A drone's front motors sit high, and each needs a leg that reaches the ground 47.3 mm below the lower rim of the motor's pod. The pod is 24.4 mm across outside and 22 mm inside, open below, and this part must also close it. From 5.4 mm outward of the motor's axis the pod's rim is cut back by 2 mm. The motor's deck lies 7.3 mm above the rim, and two bosses for 1.4 mm screws stand 4.4 mm outward and 7.2 mm to each side, and end 2.3 mm above the rim. Under the deck hang the heads of the motor's three M2 screws, 4 mm across and 1.6 mm high, on a 12 mm circle, one of them straight outward. A rubber foot 2 mm thick, 5.4 x 6.8 mm, has a 2 mm stem that snaps in. The leg hides a radio antenna, a strip 24 x 3.2 x 1.2 mm; the right leg also holds a compass below it, 9 x 3.6 x 1.5 mm. A hard landing drags the foot with 15 N from any side. Two per craft, 60,000 a year.

15 N at the foot, 47 mm down, makes about 0.7 N m where the leg meets the pod. Two 1.4 mm screws should not carry that alone. I let the leg's sides run on upward inside the pod as two cheeks that end against the motor's deck, 7.3 mm up, and these share the bending. They can only push, so the screws still hold the leg down: 0.71 N m over the 4.8 mm from the screws to the cheeks' ends is about 150 N, or 75 N a screw. A 4 mm screw has about 1.8 mm of full thread in its boss, which is then sheared at about 10 MPa; the arm's glass-filled nylon bears that.

The leg is a hollow box with 1.1 mm walls, about 8 x 10 mm at the top and tapering to the size of the foot. The stress at the top is then roughly 10 MPa, low for PC-ABS, which is tough and lets radio waves pass. The antenna slips into the hollow from above.

A thin disc closes the pod, and a stepped cap fills the cut-back part of its rim. The taper also lets a single core draw out of the hollow, along a line that leans 2.8 degrees outward. Pulled straight up it would lock, for the hollow's inner wall lies 1.5 mm further in at the floor than at the mouth. The floor is 2 mm thick with a 2 mm hole for the foot's stem, and the screws' heads are sunk.

CAD program (FreeCAD, mm):

```python
"""Long leg."""

import math
import FreeCAD as App
import Part
from FreeCAD import Vector

SIDES = (-1, 1)
THIN = 1.1  # the leg's walls, and the plastic under the screws' heads
DRAFT = 0.6  # degrees, on the cheeks' sides
GAP = 0.1  # between mouldings that meet
GATE_ROOM = 0.6  # an edge that carries a gate stands back from its neighbour, to leave room for the vestige
SMALL_CLEAR = 1.6
SMALL_HEAD = 2.7
FRONT_HINGE = (64, 35.5, 44.8)
FRONT = dict(bottom=2.5, top=15.2)
ARM_WALL = 1.2
POD_R, POD_DRAFT, DECK, DECK_T = 12.2, 1.2, 3.6, 1.8  # radius at the bottom; the motor's seat lies DECK under the pod's upper rim, on a deck DECK_T thick
CAP_CHORD, CAP_H = 5.6, 2  # stepped seam of the leg's cap
LEG_SCREWS = [(4.4, s * 7.2) for s in SIDES]
CHEEK_X, CHEEK_Y = (-0.9, 9.3), (4.15, 5.45)  # the leg's sides go on up to the underside of the motor's deck, and share its bending with the screws
SCREW_PAD = 2.3  # top of the pads that sink the screws' heads; the pod's bosses end here
LEG_BLEND = 0.5
FOOT_H, FOOT_W, FOOT_L, FOOT_STEM, LEG_FLOOR = 2, 6.8, 5.4, 2, 2
LONG_LEG = (3.9, 12, 10, 5)
LEG_LEAN = 2.8  # of the long leg's mould


def tan(degrees):
    return math.tan(math.radians(degrees))


def outline(corners, z=0):
    """A closed wire at height z through corners (u, v, radius)."""
    points = [Vector(u, v, z) for u, v, r in corners]
    turns = []
    for k, (u, v, r) in enumerate(corners):
        p = points[k]
        back = (points[k - 1] - p).normalize()
        on = (points[(k + 1) % len(points)] - p).normalize()
        half, middle = back.getAngle(on) / 2, (back + on).normalize()
        turns.append((p + back * (r / math.tan(half)), p + middle * (r / math.sin(half) - r), p + on * (r / math.tan(half))))
    edges = []
    for turn, after in zip(turns, turns[1:] + turns[:1]):
        edges.append(Part.Arc(*turn).toShape())
        edges.append(Part.LineSegment(turn[2], after[0]).toShape())
    return Part.Wire(edges)


def prism(points, along):
    """A polygon extruded along a vector."""
    return Part.Face(Part.makePolygon(points + points[:1])).extrude(along)


def post(x, y, d, start, end, draft=0):
    """A round boss or hole, d across at start, narrowing by its draft."""
    base, height = Vector(x, y, start), end - start
    if draft:
        return Part.makeCone(d / 2, d / 2 - height * tan(draft), height, base)
    return Part.makeCylinder(d / 2, height, base)


def block(x0, x1, y0, y1, z0, z1):
    return Part.makeBox(x1 - x0, y1 - y0, z1 - z0, Vector(x0, y0, z0))


def leg_section(inner, outer, width, z):
    """Flat toward the pod's middle, gently pointed outward."""
    r = min(1.1, width / 5)
    return outline([(inner, -width * 0.47, r), (outer - width * 0.13, -width / 2, r), (outer + 0.15, 0, width * 0.9),
                    (outer - width * 0.13, width / 2, r), (inner, width * 0.47, r)], z)


def hollow_rows(sizes, length, wall):
    """Inner and outer radius, width and height of the leg's hollow, at its mouth and at its floor."""
    inner, outer, width, foot = sizes
    share = 1 - LEG_FLOOR / length
    a, b, w = (p + (q - p) * share for p, q in ((inner, foot - FOOT_L / 2), (outer, foot + FOOT_L / 2), (width, FOOT_W)))
    return [(inner + wall, outer - wall - 0.3, width - 2 * wall, CAP_H + 0.1),
            (a + wall, b - wall, w - 2 * wall, LEG_FLOOR - length - THIN + wall)]


def leg_hollow(sizes, length, wall):
    return Part.makeLoft([leg_section(*row) for row in hollow_rows(sizes, length, wall)], True, True)


arm = FRONT
sizes = LONG_LEG

inner, outer, width, foot = sizes
length = FRONT_HINGE[2] + arm["bottom"] - FOOT_H

leg = post(0, 0, 2 * POD_R, 0, CAP_H - 0.05, POD_DRAFT).common(block(CAP_CHORD + GAP, 15, -15, 15, -1, 3))
plate = post(0, 0, 2 * (POD_R - ARM_WALL - 0.15), 0, THIN + 0.1).common(block(GATE_ROOM + ARM_WALL - POD_R, 15, -15, 15, -1, 3))
leg = leg.fuse(plate).removeSplitter()
leg = leg.cut(post(0, 0, 2 * (POD_R - ARM_WALL - 0.3), THIN + 0.1, 3))

shank = Part.makeLoft([leg_section(inner - LEG_BLEND, outer, width + 2 * LEG_BLEND, 0),
                       leg_section(inner, outer - 0.1, width, -2 * LEG_BLEND),
                       leg_section(foot - FOOT_L / 2, foot + FOOT_L / 2, FOOT_W, -length)], True, True)
leg = leg.fuse(shank).removeSplitter()

pads = [post(x, y, SMALL_HEAD + 2.3, 0.5, SCREW_PAD, 1).common(post(0, 0, 2 * (POD_R - ARM_WALL - 0.15), 0, 3))
        for x, y in LEG_SCREWS]
leg = leg.fuse(pads).removeSplitter()

seat = arm["top"] - DECK - DECK_T - arm["bottom"]
cheek = prism([Vector(CHEEK_X[0], -9, 0.5), Vector(CHEEK_X[0] + seat * tan(LEG_LEAN + 1), -9, seat),
               Vector(CHEEK_X[1] - seat * tan(POD_DRAFT), -9, seat), Vector(CHEEK_X[1], -9, 0.5)], Vector(0, 18, 0))
slope = (seat - 0.5) * tan(DRAFT)
cheeks = []
for s in SIDES:
    side = prism([Vector(-5, s * CHEEK_Y[0], 0.5), Vector(-5, s * CHEEK_Y[1], 0.5),
                  Vector(-5, s * (CHEEK_Y[1] - slope), seat), Vector(-5, s * (CHEEK_Y[0] + slope), seat)], Vector(20, 0, 0))
    cheeks.append(cheek.common(side))
leg = leg.fuse(cheeks).removeSplitter()

leg = leg.cut(leg_hollow(sizes, length, THIN).common(block(-15, 15, -15, 15, -60, THIN + 0.1)))
leg = leg.cut(post(foot, 0, FOOT_STEM, -length, LEG_FLOOR + 0.5 - length))
for x, y in LEG_SCREWS:
    leg = leg.cut(post(x, y, SMALL_HEAD + 0.3, 0, SCREW_PAD - THIN))
    leg = leg.cut(post(x, y, SMALL_CLEAR, 0, SCREW_PAD))

result = leg.removeSplitter()
Part.show(result)
```
